Design the box for a tool changer's cam drive, open in front for a lid. Origin: camshaft axis at the output shaft; (x right, z up), y rearward, mm.

Front face y −103, rear 70; top z 186, foot −212. Output shaft x 140: top bore 108, six M6 on 122; foot bore 56, four M6 on 70. Gearmotor on top, y −31: bore 80, four M8 on 124. Rear: bore 90 at (0,0.5), four M8 on 112; bore 46 at (−147.7,119.6), three M5 each at radii 37 and 32. Inside: lever seat 25 at (−158,−74), y 48, 1.3 kN, lever hub Ø60 at y −52 to −36; post M8 at (−146.2,51.5), y 44.

Lid: M8 at x −160/−75/75/168, z −201/171 and x −201/209, z −105/65; 8 mm pins (−201,−150), (209,110). Frame: M12 at x −236/244, z −65/145; 16 mm dowels lower left, upper right. Cams and ring gear sweep Ø302. Oil to z −30; filler, drain, glass. Wiring: M4 in the rear at (−80,172), M5 on top at x −127/−105, y −47.

So many faces, bores and bosses in one oil-tight box call for a casting. Grey iron is stiff, damps cam noise and machines cleanly. I part the mould at the lid's face, so inside and outside both draw from there with 1° of draft, and inside corners get 3 mm fillets.

Side walls and floor are about 12 mm thick. At the output shaft the foot thickens to 24 mm, and under both units on top the wall is 27 to 28 mm, because the bores and their threads need the depth. The lever's seat stands on a boss; 1.3 kN on 25 × 13 mm is only 4 MPa. The raw left wall alone would clear the lever's Ø60 hub by only 0.8 mm, and a sand casting of this size can be 2 mm out. So I have a relief of Ø66 about the seat's axis bored from the front to y −33; that gives the hub 3 mm of room and leaves almost 10 mm of wall.

The six M5 holes in the rear end only 1.3 mm short of the raw inside, and some castings may open there, so their screws go in with thread sealant, fresh each time they have been out.

Four ears, 25 mm thick, take the M12 screws from behind. One frame dowel fits a round seat and the other a slot 1 mm longer, so small errors in their distance don't stop the box going on. Pads for drain, level glass and filler are cast into the outline. Front, back, top and foot are milled, and the bores are located from the lid's two pin holes, to hold the 140 mm between the shafts.

The model, in CadQuery:

```python
"""Cam housing."""

import math
import cadquery as cq


def sin(angle):
    return math.sin(math.radians(angle))


def cos(angle):
    return math.cos(math.radians(angle))


def tan(angle):
    return math.tan(math.radians(angle))


def polar(radius, angle, about=(0, 0)):
    return about[0] + radius * cos(angle), about[1] + radius * sin(angle)


IRON_BREAK = 0.5
IRON_ROUND = 2
SHEET = 1.5
SHROUD_R = 367
STANDOFF_L = 84
RIM_R = SHROUD_R - SHEET
IRON_STOCK = 4
CAST_FILLET = 3
BOX_DOWEL = (13, 16, 20)
DOWEL_FLOAT = 1  # of the second frame dowel's seat, along the line between the two dowels
CENTRES = 140
ROOM_X, ROOM_Z, ROOM_CORNER = (-190, 198), (-190, 160), 18
BOX_WALL, BOX_RIM, BOX_FRONT, BOX_BACK, BOX_TOP, BOX_FOOT = 12, 22, -103, 70, 186, -212
EAR_T = 25
EAR_SPOT = 26
LID_DOWEL_D = 8
BOX_FLOOR, BOX_SIDE, CAP_BOSS = BOX_BACK - BOX_WALL, ROOM_X[1] + BOX_WALL + 3, (132, 8)
BORE_LEAD, PORT_L = 1, 30
EAR_XZ = [(x, z) for x in (-236, 244) for z in (-65, 145)]
LID_SCREW_XZ = [*[(x, z) for x in (-160, -75, 75, 168) for z in (-201, 171)], *[(x, z) for x in (-201, 209) for z in (-105, 65)]]
LID_DOWEL_XZ = [(-201, -150), (209, 110)]
OIL_Z = -30  # both cams, the lever, the chain and the camshaft's bearings dip
LEVER_XZ = (-158, -74)
LEVER_SEAT_D = 25
LEVER_SEAT_L = 14
LEVER_SEAT_Y = BOX_FLOOR - 10
LEVER_RELIEF_D, LEVER_RELIEF_Y = 66, -33  # room for the lever's hub beside the raw wall
MOTOR_Y = -31
MOTOR_SCREW_R = 62
CAP_D = 90
CAP_OFFSET = 0.5
CAP_SCREW_R = 56
CARTRIDGE_D = 108
CARTRIDGE_SCREW_R = 61
NOSE_SCREW_R = 35
NOSE_SPIGOT = 56
CHAIN_PITCH, CHAIN_LINKS, SPROCKET_TEETH, CHAIN_Y = 6.35, 92, 32, -44
CHAIN_SLACK = 1
CHAIN_SPAN, CHAIN_ANGLE = ((CHAIN_LINKS - SPROCKET_TEETH) * CHAIN_PITCH - CHAIN_SLACK) / 2, 141
SIGNAL_XZ = polar(CHAIN_SPAN, CHAIN_ANGLE)
TENSIONER_W = 8
TENSIONER_PIVOT = (146, 52)  # along and beside the chain's centres
TENSIONER_XZ = polar(TENSIONER_PIVOT[0], CHAIN_ANGLE, polar(TENSIONER_PIVOT[1], CHAIN_ANGLE + 90))
TENSIONER_POST_Y = CHAIN_Y + TENSIONER_W / 2 + STANDOFF_L
SIGNAL_SCREW_R = 37
SIGNAL_SPIGOT = 46
SIGNAL_FLANGE_SCREW_R = 32
BOX_TIE_XZ = (-80, 172)
LEAD_SCREW_X, LEAD_SCREW_Y = (-127, -105), -47
PITCH = {4: 0.7, 5: 0.8, 6: 1, 8: 1.25, 10: 1.5, 12: 1.75, 16: 2, 20: 2.5}
RIGHT = (1, 0, 0)
BACK = (0, 1, 0)
FRONT = (0, -1, 0)
UP = (0, 0, 1)
DOWN = (0, 0, -1)
FILLER_XY, DRAIN_XY = (-115, -10), (-100, -10)
SIGHT_GLASS = (BOX_SIDE, -10, OIL_Z)
SIGHT_PAD = (BOX_SIDE, RIM_R), (-32, BOX_BACK), (OIL_Z - 45, OIL_Z + 45)
LIFTING_HOLES = [(-115, 40), (95, -85)]  # for DIN 580 M10 eye bolts
PARTING = BOX_FRONT - IRON_STOCK


def at(x, y, z, way=UP):
    """A workplane whose normal points along way."""
    return cq.Workplane(cq.Plane((x, y, z), UP if abs(way[0]) == 1 else RIGHT, way))


def block(xs, ys, zs):
    return cq.Workplane().box(*(b - a for a, b in (xs, ys, zs))).translate(tuple(sum(ends) / 2 for ends in (xs, ys, zs)))


def rounded(outline, y, less=0):
    """An outline in x and z, set in by less; each corner's third number is its radius."""
    corners = [(cq.Vector(x, y, z), radius) for x, z, radius in outline]
    arcs = []
    for (before, _), (corner, radius), (after, _) in zip(corners[-1:] + corners[:-1], corners, corners[1:] + corners[:1]):
        # inward normals of the two sides that meet here
        first = cq.Vector(*FRONT).cross((corner - before).normalized())
        second = cq.Vector(*FRONT).cross((after - corner).normalized())
        reach = radius if first.cross(second).y < 0 else -radius
        centre = corner + (first + second) * (reach / (1 + first.dot(second)))
        arcs.append([centre - way * (reach - less) for way in (first, (first + second).normalized(), second)])
    edges = []
    for arc, following in zip(arcs, arcs[1:] + arcs[:1]):
        edges.append(cq.Edge.makeThreePointArc(*arc))
        edges.append(cq.Edge.makeLine(arc[2], following[0]))
    return cq.Wire.assembleEdges(edges)


def drafted(outline, length, angle=1):
    """An outline that narrows from the parting plane on."""
    sections = [rounded(outline, PARTING), rounded(outline, PARTING + length, length * tan(angle))]
    return cq.Workplane(obj=cq.Solid.makeLoft(sections, True))


def boss(x, y, z, d, depth, draft=3):
    """A round boss whose face lies at y, toward the front."""
    return cq.Solid.makeCone(d / 2, d / 2 + depth * tan(draft), depth, cq.Vector(x, y, z), cq.Vector(*BACK))


def turned(*profile):
    """A cutter for cutEach, from radii and heights."""
    tool = cq.Workplane("XZ").polyline(profile).close().revolve(360, (0, 0, 0), (0, 1, 0)).val()
    return lambda place: tool.moved(place)


def led_bore(d, depth):
    """A bore with a lead-in."""
    return turned((0, 0), (d / 2 + BORE_LEAD, 0), (d / 2, -BORE_LEAD), (d / 2, -depth), (0, -depth))


def tap(size, depth):
    """A blind thread, with its core hole two pitches deeper."""
    core, deep = size - PITCH[size], depth + 2 * PITCH[size]
    return turned((0, 0), (size / 2, 0), (size / 2, -depth), (core / 2, -depth), (core / 2, -deep), (0, -deep - 0.18 * core))


def box_outline(more):
    return [(ROOM_X[u > 0] + u * more, ROOM_Z[v > 0] + v * more, ROOM_CORNER + more) for u, v in ((-1, -1), (1, -1), (1, 1), (-1, 1))]


# The wall's outline carries the pads for the drain, the nose, the sight glass and all that stands on top
(left, low, corner), _, (right, high, _), _ = box_outline(BOX_WALL)
top, foot, side, rim = BOX_TOP + 7, BOX_FOOT - 7, BOX_SIDE + 5, ROOM_X[0] - BOX_RIM
drain, glass, filler = DRAIN_XY[0], SIGHT_GLASS[2], FILLER_XY[0]
wall = [(left, low, corner), (drain - 24, low, 6), (drain - 19, foot, 7), (drain + 19, foot, 7), (drain + 24, low, 6), (CENTRES - 53, low, 6), (CENTRES - 48, foot, 7), (right, foot, 24),
        (right, glass - 32, 8), (side, glass - 24, 8), (side, glass + 24, 8), (right, glass + 32, 8), (right, top, 7), (filler - 22, top, 7), (filler - 28, high, 6), (left, high, corner)]
ears = {(x, z): [(root, z - 18, 5), (tip, z - 18, 16), (tip, z + 18, 16), (root, z + 18, 5)] for x, z in EAR_XZ for root, tip in [(side + 6, x + 17) if x > 0 else (rim, x - 17)]}
flange = [(rim, foot - 5, corner), (side + 6, foot - 5, corner), *ears[EAR_XZ[2]], *ears[EAR_XZ[3]], (side + 6, top + 5, 12), (rim, top + 5, 25), *(ears[EAR_XZ[0]] + ears[EAR_XZ[1]])[::-1]]

# Outside of the casting, with a fillet where the wall meets the flange
housing = drafted(wall, BOX_BACK + IRON_STOCK - PARTING).union(
    drafted(flange, IRON_STOCK + EAR_T + 2).faces(">Y").edges().fillet(IRON_ROUND)
)
ledge = housing.faces("|Y").faces(">Y[1]").val()
housing = housing.newObject(ledge.innerWires()[0].Edges()).fillet(CAST_FILLET)

# Milled faces
housing = housing.intersect(block((-RIM_R, RIM_R), (BOX_FRONT, BOX_BACK), (BOX_FOOT, BOX_TOP))).cut(block(*SIGHT_PAD))
housing = housing.faces("<Y or >Y or <Z or >Z").edges().chamfer(IRON_BREAK)

# The room, less the bosses on its floor
room = (
    drafted(box_outline(0), BOX_FLOOR - PARTING)
    .cut(boss(LEVER_XZ[0], LEVER_SEAT_Y - IRON_STOCK, LEVER_XZ[1], 40, BOX_FLOOR - LEVER_SEAT_Y + IRON_STOCK))
    .cut(boss(0, BOX_FLOOR - CAP_BOSS[1], CAP_OFFSET, *CAP_BOSS))
    .cut(boss(TENSIONER_XZ[0], TENSIONER_POST_Y - IRON_STOCK, TENSIONER_XZ[1], 24, 20))
    .faces(">Y").edges().fillet(CAST_FILLET)
)
housing = housing.cut(room)

ear_points = [(x, -z) for x, z in EAR_XZ]  # as seen from the back
lever = at(LEVER_XZ[0], LEVER_SEAT_Y, LEVER_XZ[1], FRONT)
tensioner = at(TENSIONER_XZ[0], TENSIONER_POST_Y, TENSIONER_XZ[1], FRONT)
cap = at(0, BOX_BACK, CAP_OFFSET, BACK)
signal = at(SIGNAL_XZ[0], BOX_BACK, SIGNAL_XZ[1], BACK)
motor = at(0, MOTOR_Y, BOX_TOP)
cartridge = at(CENTRES, 0, BOX_TOP)
nose = at(CENTRES, 0, BOX_FOOT, DOWN)
lid = at(0, BOX_FRONT, 0, FRONT)
lid_top = at(0, 0, BOX_TOP)

# Spot faces
housing = (
    housing.copyWorkplane(at(0, BOX_FRONT + EAR_T + 10, 0, BACK)).pushPoints(ear_points).hole(EAR_SPOT, 10)
    .copyWorkplane(lever.workplane(offset=10)).hole(48, 10)
    .copyWorkplane(tensioner.workplane(offset=10)).hole(32, 10)
)

# Bores
housing = (
    housing.copyWorkplane(lever).hole(LEVER_SEAT_D, LEVER_SEAT_L + 1)
    .copyWorkplane(lid).pushPoints([LEVER_XZ]).hole(LEVER_RELIEF_D, LEVER_RELIEF_Y - BOX_FRONT)
    .copyWorkplane(cap).cutEach(led_bore(CAP_D, 2 * BOX_WALL), True)
    .copyWorkplane(signal).cutEach(led_bore(SIGNAL_SPIGOT, BOX_WALL + 1), True)
    .copyWorkplane(motor).cutEach(led_bore(80, 32), True)
    .copyWorkplane(cartridge).cutEach(led_bore(CARTRIDGE_D, 50), True)
    .copyWorkplane(nose).cutEach(led_bore(NOSE_SPIGOT, 28), True)
)

# Threads
housing = (
    housing.copyWorkplane(lid).pushPoints(LID_SCREW_XZ).cutEach(tap(8, 16), True)
    .copyWorkplane(tensioner).cutEach(tap(8, 13), True)
    .copyWorkplane(cap).polarArray(CAP_SCREW_R, 45, 360, 4).cutEach(tap(8, 13), True)
    .copyWorkplane(signal).polarArray(SIGNAL_SCREW_R, 45, 360, 3).cutEach(tap(5, 8.3), True)
    .copyWorkplane(signal).polarArray(SIGNAL_FLANGE_SCREW_R, 105, 360, 3).cutEach(tap(5, 8.3), True)  # all six M5 screws here go in with thread sealant
    .copyWorkplane(at(BOX_TIE_XZ[0], BOX_BACK, BOX_TIE_XZ[1], BACK)).cutEach(tap(4, 10), True)
    .copyWorkplane(lid_top).pushPoints([(x, LEAD_SCREW_Y) for x in LEAD_SCREW_X]).cutEach(tap(5, 10), True)
    .copyWorkplane(motor).polarArray(MOTOR_SCREW_R, 45, 360, 4).cutEach(tap(8, 16), True)
    .copyWorkplane(cartridge).polarArray(CARTRIDGE_SCREW_R, 15, 360, 6).cutEach(tap(6, 16), True)
    .copyWorkplane(lid_top).pushPoints(LIFTING_HOLES).cutEach(tap(10, 19), True)
    .copyWorkplane(nose).polarArray(NOSE_SCREW_R, 45, 360, 4).cutEach(tap(6, 14), True)
)

# The lid's dowels and the ears' screws
housing = (
    housing.copyWorkplane(lid).pushPoints(LID_DOWEL_XZ).hole(LID_DOWEL_D - 0.02, 16)
    .copyWorkplane(at(0, BOX_FRONT + EAR_T, 0, BACK)).pushPoints(ear_points).hole(13.5, EAR_T)
)

# A hole and a slot for the frame's dowels, so that the box goes on though their distance is up to 0.5 out
seat_d, seat_depth = BOX_DOWEL[1], BOX_DOWEL[2] / 2 + 0.5
first, second = EAR_XZ[::3]
slot_angle = math.degrees(math.atan2(second[1] - first[1], second[0] - first[0]))
housing = (
    housing.copyWorkplane(lid).pushPoints([first]).hole(seat_d, seat_depth)
    .copyWorkplane(lid).pushPoints([second]).slot2D(seat_d + DOWEL_FLOAT, seat_d, slot_angle).cutBlind(-seat_depth)
)

# Filler, drain and sight glass: M20 x 1.5 and G3/4
housing = (
    housing.copyWorkplane(at(*FILLER_XY, BOX_TOP)).hole(20, PORT_L)
    .copyWorkplane(at(*DRAIN_XY, BOX_FOOT, DOWN)).hole(20, PORT_L)
    .copyWorkplane(at(*SIGHT_GLASS, RIGHT)).hole(26.44, PORT_L)
)

result = housing
```
